- Needed: 60,000 a year, to close the underside of a micro servo. Datum: middle of the servo's base, z up, mm.
- Meets the case at z 6, outline 20 x 8. Room below reaches to z -1.5.
- Case pocket above the joint: x -7.75 to 2.95, 6.4 wide. A board lies in it, underside at z 6.75, and must be kept from falling out.
- Motor: 6 across at x 6.1, rear at z 1.45, two solder tags to z 1.05.
- Four 1 x 17 screws at (±8.9, ±2.85), heads 1.9 x 0.8, driven from below. Their tips must end at z 17.9 and the heads may not stand out of the base.
- Lead: three 0.9 wires side by side leave at x -10, z 1.95. They are soldered before this part goes on. A tongue of the case comes down on them from above.
- Handling loads and pulls on the lead; damp air and dust.

This cover has to shut three things in at once: motor, board and lead. It is a tray in PBT-GF30, injection moulded, with 0.8 mm floor and walls.

Screw tips at z 17.9 put the head seats at z 0.9, so 0.8 mm heads end 0.1 mm inside the base. They sit in open corner recesses under 0.4 mm roofs, which stop 0.15 mm below the motor. The bosses above are cut back round the can.

Four ribs rise into the corners of the case's pocket with 0.05 mm of slip. They locate the cover, and their tips end 0.15 mm under the board, so they hold it without bending it.

The lead's slot is open at the rim, so soldered wires can be laid in sideways. It is 2.8 mm wide at its foot for 2.7 mm of wire and widens by 3 degrees a side. That lets the tongue in and lets the mould shut off on sloping faces.

The model, in FreeCAD:

```python
"""Bottom cover."""

from math import radians, tan
import FreeCAD as App
import Part
from FreeCAD import Vector

CASE_L, CASE_W = 20, 8
CORNER_R = 0.5
EDGE_R = 0.25
LOWER_SEAM = 6
WALL = 0.8
DRAFT = 0.5
SLIP = 0.05
END_PLAY = 0.15  # wherever a stack is shut in between two mouldings
LEAD_IN, INSIDE_R = 0.1, 0.2
SCREW_X, SCREW_Y = 8.9, 2.85
SCREW_SEAT, SCREW_RECESS_D = 0.9, 2.2
SCREW_HOLE = 1.1
SCREW_BOSS_D, HEAD_ROOF = 2.3, 0.4
RIB_T = 0.6
RIB_IN = 0.65
LEAD_D, LEAD_Z, SLOT_W, SLOT_DRAFT = 0.9, 1.95, 2.8, 3
ROOM_L, ROOM_W = CASE_L - 2 * WALL, CASE_W - 2 * WALL
CORNERS = [(i * SCREW_X, j * SCREW_Y) for i in (-1, 1) for j in (-1, 1)]
PINION_10 = (0.15, 10, 0.45, 1.93, 0)
WHEEL_38 = (0.15, 38, -0.45, 5.87, 0.035)
PINION_9 = (0.2, 9, 0.45, 2.35, 0)
WHEEL_30 = (0.2, 30, -0.45, 6.24, 0.035)
FOURTH_WHEEL = (*WHEEL_30[:4], 0.025)
PINION_15 = (0.2, 15, 0.5, 3.6, 0)
OUTPUT_WHEEL = (0.2, 30, -0.5, 6.2, 0.02)
MESHES = [(PINION_10, WHEEL_38), (PINION_9, WHEEL_30), (PINION_9, WHEEL_30), (PINION_9, FOURTH_WHEEL), (PINION_15, OUTPUT_WHEEL)]
CENTRES = [pinion[0] * (pinion[1] + wheel[1]) / 2 for pinion, wheel in MESHES]
OUTPUT_X = -5.9
LONG_PIN_X = OUTPUT_X + CENTRES[4]
SHORT_PIN_X = LONG_PIN_X + CENTRES[3]
MOTOR_X = SHORT_PIN_X + CENTRES[0]
WAY_D = 6.25
BOARD_Z = 6.75
BOARD_L = 10.3
BOARD_GAP = 0.2  # all round its routed edge
POCKET_FROM = SCREW_BOSS_D / 2 - SCREW_X
POCKET_TO = POCKET_FROM + BOARD_L + 2 * BOARD_GAP


def lean(height):
    """How far a drafted wall leans over that height."""
    return height * tan(radians(DRAFT))


def centred_box(length, width, height, z):
    """A box centred on the z axis, standing on z."""
    return Part.makeBox(length, width, height, Vector(-length / 2, -width / 2, z))


def rounded_rectangle(length, width, radius, x, y, z):
    """The outline of a rectangle with round corners, centred on x, y."""
    arcs = []
    for i, j, start in ((1, 1, 0), (-1, 1, 90), (-1, -1, 180), (1, -1, 270)):
        centre = Vector(x + i * (length / 2 - radius), y + j * (width / 2 - radius), z)
        arcs.append(Part.makeCircle(radius, centre, Vector(0, 0, 1), start, start + 90))
    edges = []
    for arc, following in zip(arcs, arcs[1:] + arcs[:1]):
        end = arc.valueAt(arc.LastParameter)
        edges += [arc, Part.makeLine(end, following.valueAt(following.FirstParameter))]
    return Part.Wire(edges)


def drafted_block(x0, x1, y0, y1, z, depth, out):
    """A block from a rectangle at z, its sides leaning out that far over the depth."""
    wires = []
    for level, grow in ((z, 0), (z + depth, out)):
        a, b, c, d = x0 - grow, x1 + grow, y0 - grow, y1 + grow
        wires.append(Part.makePolygon([
            Vector(a, c, level), Vector(b, c, level), Vector(b, d, level), Vector(a, d, level), Vector(a, c, level),
        ]))
    return Part.makeLoft(wires, True, True)


def hollow(z, depth):
    """The drafted room of a case part, from its rim at z; a negative depth goes down."""
    room = drafted_block(-ROOM_L / 2, ROOM_L / 2, -ROOM_W / 2, ROOM_W / 2, z, depth, -lean(abs(depth)))
    return room.makeFillet(INSIDE_R, [e for e in room.Edges if abs(e.CenterOfMass.z - z - depth) < 0.001])


def screw_bosses(z, depth):
    """The drafted bosses in the corners of such a room; they run into its walls."""
    height = abs(depth)
    bosses = Part.makeCompound([
        Part.makeCone(SCREW_BOSS_D / 2, SCREW_BOSS_D / 2 + lean(height), height, Vector(x, y, z), Vector(0, 0, depth))
        for x, y in CORNERS
    ])
    return bosses.common(centred_box(ROOM_L + WALL, ROOM_W + WALL, height, min(z, z + depth)))


def lead_slot(inset):
    """The tapered slot for the lead, seen from the end of the case."""
    foot = LEAD_Z - LEAD_D / 2
    low, high = SLOT_W / 2 - inset, SLOT_W / 2 - inset + (LOWER_SEAM - foot) * tan(radians(SLOT_DRAFT))
    points = [(-low, foot), (low, foot), (high, LOWER_SEAM), (-high, LOWER_SEAM), (-low, foot)]
    return Part.Face(Part.makePolygon([Vector(-CASE_L / 2, y, z) for y, z in points]))


inset = lean(LOWER_SEAM)
cover = Part.makeLoft([
    rounded_rectangle(CASE_L, CASE_W, CORNER_R, 0, 0, LOWER_SEAM),
    rounded_rectangle(CASE_L - 2 * inset, CASE_W - 2 * inset, CORNER_R - inset, 0, 0, 0),
], True, True)
cover = cover.makeFillet(EDGE_R, [e for e in cover.Edges if abs(e.CenterOfMass.z) < 0.001])

# room with screw bosses
deep = LOWER_SEAM - WALL
cover = cover.cut(hollow(LOWER_SEAM, -deep))
cover = cover.fuse(screw_bosses(LOWER_SEAM, -deep)).removeSplitter()
roof = SCREW_SEAT + HEAD_ROOF
roofs = Part.makeCompound([
    Part.makeCylinder(SCREW_RECESS_D / 2 + WALL, roof - WALL, Vector(x, y, WALL)) for x, y in CORNERS
])
roofs = roofs.common(centred_box(ROOM_L, ROOM_W, roof - WALL, WALL))
cover = cover.fuse(roofs).removeSplitter()  # roofs over the screw heads; they end just under the motor's rim

# the bosses stand back from the motor
cover = cover.cut(Part.makeCone(
    WAY_D / 2, WAY_D / 2 + lean(LOWER_SEAM - roof), LOWER_SEAM - roof, Vector(MOTOR_X, 0, roof)
))

# four ribs whose chamfered tips enter the corners of the board's pocket: they locate the cover and shut the board in
xs, inner = (POCKET_FROM + SLIP + RIB_T / 2, POCKET_TO - SLIP - RIB_T / 2), ROOM_W / 2 - RIB_IN
outer = (ROOM_W + WALL) / 2
ribs = []
for x0, x1 in ((POCKET_FROM - RIB_T / 2, xs[0] + RIB_T / 2), (xs[1] - RIB_T / 2, xs[1] + RIB_T / 2)):
    for y0, y1 in ((-outer, -inner), (inner, outer)):
        ribs.append(drafted_block(x0, x1, y0, y1, LOWER_SEAM, -deep, lean(deep)))
cover = cover.multiFuse(ribs).removeSplitter()

tip_w, tip_top = RIB_IN - SLIP, BOARD_Z - END_PLAY
tips = []
for x in xs:
    for y in (-inner - tip_w, inner):
        tip = Part.makeBox(RIB_T, tip_w, tip_top - LOWER_SEAM, Vector(x - RIB_T / 2, y, LOWER_SEAM))
        tips.append(tip.makeChamfer(LEAD_IN, [e for e in tip.Edges if abs(e.CenterOfMass.z - tip_top) < 0.001]))
cover = cover.multiFuse(tips).removeSplitter()

# open corners for the screw heads
for x, y in CORNERS:
    recess = rounded_rectangle(
        2 * SCREW_RECESS_D, 2 * SCREW_RECESS_D, SCREW_RECESS_D / 2,
        x + x / SCREW_X * SCREW_RECESS_D / 2, y + y / SCREW_Y * SCREW_RECESS_D / 2, 0,
    )
    cover = cover.cut(Part.Face(recess).extrude(Vector(0, 0, SCREW_SEAT)))
    cover = cover.cut(Part.makeCylinder(SCREW_HOLE / 2, LOWER_SEAM, Vector(x, y, 0)))
cover = cover.cut(lead_slot(0).extrude(Vector(WALL + LEAD_IN, 0, 0)))

result = cover.removeSplitter()
Part.show(result)
```
